Two folding propeller blades need a common carrier on the hub of a drone's motor. It turns at 9,000 rpm, and each blade then pulls outward with 700 N. Peak torque is 0.6 N m.

Datum: shaft axis, on the hub's seat face; the blades lie along x.
- Hub: a 9.96 mm spigot, 9.5 mm high, and a 2.5 mm dowel at x 7.5 that stands 4 mm out of the seat. A 16 mm washer and an M8 nut clamp from above.
- Blade roots: 7.9 mm wide and 9 mm deep, with flat undersides. Each swings on a 4 mm bush, 8.1 mm long, held by a countersunk M3 × 16 screw at x ±23.
- Open blades must stop square to the shaft, and fold away from the hub by 70°.
- The spinner's slots leave 17 mm of width and 11 mm of height.

The maker needs 100 a year.

The blades' pull governs. I mill a bar of 56 × 16 × 10.5 mm from aluminium 6061-T6, which fits the spinner's slots. The middle 32 mm stay solid between hub and washer.

Each end is a fork, 8.1 mm wide, with ears of 3.95 mm. One ear is countersunk for the M3 screw and the other is threaded, so the screw clamps the bush and leaves the blade free. An ear carries 350 N. At the countersunk hole about 26 mm² remain, which makes 13.5 MPa, far below the metal's yield.

The fork keeps a floor 1.5 mm thick. With the pivots 6 mm above the seat, the flat underside of an open blade lands on that floor, which is the stop. Upward the fork is open for folding.

A 10 mm bore centres the yoke on the hub. The dowel's hole is 2.55 mm; at full torque the dowel carries 0.6 N m / 7.5 mm = 80 N.

CAD program (OpenSCAD, mm):

```openscad
// Yoke.

$fn = 96;
eps = 0.01;

SUNK_D = 6.8;  // countersink for ISO 10642 M3
HUB_LENGTH = 9.5;
SEAT_D = 10;
DOWEL_R = 7.5;
DOWEL_HOLE = 2.55;
FORK_FROM = 16;
FORK_WIDTH = 8.1;
FORK_R = 2.1;
YOKE_THICK = 10.5;
YOKE_WIDTH = 16;
YOKE_FLOOR = 1.5;
YOKE_REACH = 28;
BLADE_PIN_R = 23;
BLADE_ROOT_R = 4.5;
BLADE_HOLE = 3.1;
BLADE_PIN_Z = HUB_LENGTH + YOKE_FLOOR + BLADE_ROOT_R;

module rounded_rectangle(length, width, r) {
    offset(r = r)
        square([length - 2 * r, width - 2 * r], center = true);
}

// Screw hole down along -z from the outer face of the near ear
module yoke_screw() {
    translate([0, 0, -YOKE_WIDTH - eps])  // M3 in the far ear
        cylinder(h = YOKE_WIDTH + 2 * eps, r = 1.5);
    translate([0, 0, -YOKE_WIDTH / 2])
        cylinder(h = YOKE_WIDTH / 2 + eps, d = BLADE_HOLE);
    translate([0, 0, -SUNK_D / 2])
        cylinder(h = SUNK_D / 2 + eps, r1 = 0, r2 = SUNK_D / 2 + eps);
}

module yoke() {
    difference() {
        linear_extrude(YOKE_THICK)
            rounded_rectangle(2 * YOKE_REACH, YOKE_WIDTH, 1);

        // forks, whose floors stop the open blades
        for (way = [1, -1])
            translate([way * YOKE_REACH, 0, YOKE_FLOOR])
                linear_extrude(YOKE_THICK)
                    rounded_rectangle(2 * (YOKE_REACH - FORK_FROM), FORK_WIDTH, FORK_R);

        translate([0, 0, -eps])
            cylinder(h = YOKE_THICK + 2 * eps, d = SEAT_D);
        translate([DOWEL_R, 0, -eps])
            cylinder(h = YOKE_THICK + 2 * eps, d = DOWEL_HOLE);

        for (angle = [0, 180])
            rotate([0, 0, angle])
                translate([BLADE_PIN_R, YOKE_WIDTH / 2, BLADE_PIN_Z - HUB_LENGTH])
                    rotate([-90, 0, 0])
                        yoke_screw();
    }
}

yoke();
```
